A lead way is needed between a thruster's motor pod and the hull of an underwater robot, through a PVC-U arm. Distances are from the hull's axis, along the arm. At the arm's axis the hull's wall lies between 44.5 and 48.5 mm, where the arm stands in a pocket with a flat floor; the hull is bored 89 mm, and its wall has a 14 mm hole. From there a 16 mm hole runs through the arm and on through the pod's wall. The pod's axis is at 82 mm and its bore is 36 mm. All these holes lie in line, 6 mm off the arm's own axis, to one side round the hull and lengthwise along the pod.

Three leads of 1.8 mm and one of 1.2 pass through and are potted on the bench beforehand. If the arm's outer joint leaks, sea at 1.5 MPa must still reach neither room. The part may stand 1 mm into the hull and 3 into the pod. Two per vehicle, 200 a year.

This is a second barrier: each end must seal in its own wall, whatever happens in the arm. PVC-U cements to hull, arm and pod alike, and a stepped bush is simple turning from rod.

The neck is 13.9 mm and the body 15.9, which leaves a 0.05 mm line of cement in each hole. The step lands on the hull's wall at 48.5 mm and sets the depth. Because the holes are off the arm's axis, the sleeve also keeps the arm from turning while the cement cures.

Both walls are curved inside. At 66 mm the body reaches the pod's bore all the way round. At 44 mm the neck stands half a millimetre into the hull on the side near the arm's axis; on the far side the wall runs deeper, and the neck ends 1.4 mm inside its hole.

The bore is 10 mm. The three phase leads side by side take 5.8, so potting compound can flow around them all. The neck's wall is then still about 2 mm; at 1.5 MPa its hoop stress would be 6 MPa.

CAD program (build123d, mm):

```python
"""Lift sleeve."""

from build123d import *

BOND = 0.05  # line of solvent cement
POCKET_R = 48.5  # flat floor of the arm's pocket in the hull, from the hull's axis
ARM_SLEEVE = (16, 14, 10)
SLEEVE_R = 44
LIFT_OFFSET = 82
SLEEVE_IN_POD = 16


def outline(corners, plane=Plane.XY):
    """A closed sketch through corners (u, v) or (u, v, radius)."""
    with BuildSketch(plane, mode=Mode.PRIVATE) as sketch:
        with BuildLine():
            Polyline([c[:2] for c in corners], close=True)
        make_face()
        for u, v, radius in (c for c in corners if len(c) == 3):
            fillet(sketch.vertices().sort_by_distance((u, v, 0))[0], radius)
    return sketch.sketch


def section(*corners):
    """Half section of a round piece through corners (diameter, z) or (diameter, z, radius)."""
    return outline([(c[0] / 2, *c[1:]) for c in corners], Plane.XZ)


sizes = ARM_SLEEVE
shoulder = POCKET_R
end = LIFT_OFFSET - SLEEVE_IN_POD

body, neck, hole = sizes[0] - 2 * BOND, sizes[1] - 2 * BOND, sizes[2]
with BuildPart() as piece:
    revolve(section((hole, SLEEVE_R), (neck - 0.8, SLEEVE_R), (neck, SLEEVE_R + 0.4), (neck, shoulder), (body, shoulder),
                    (body, end - 0.5), (body - 1, end), (hole, end)), Axis.Z)

result = piece.part
```
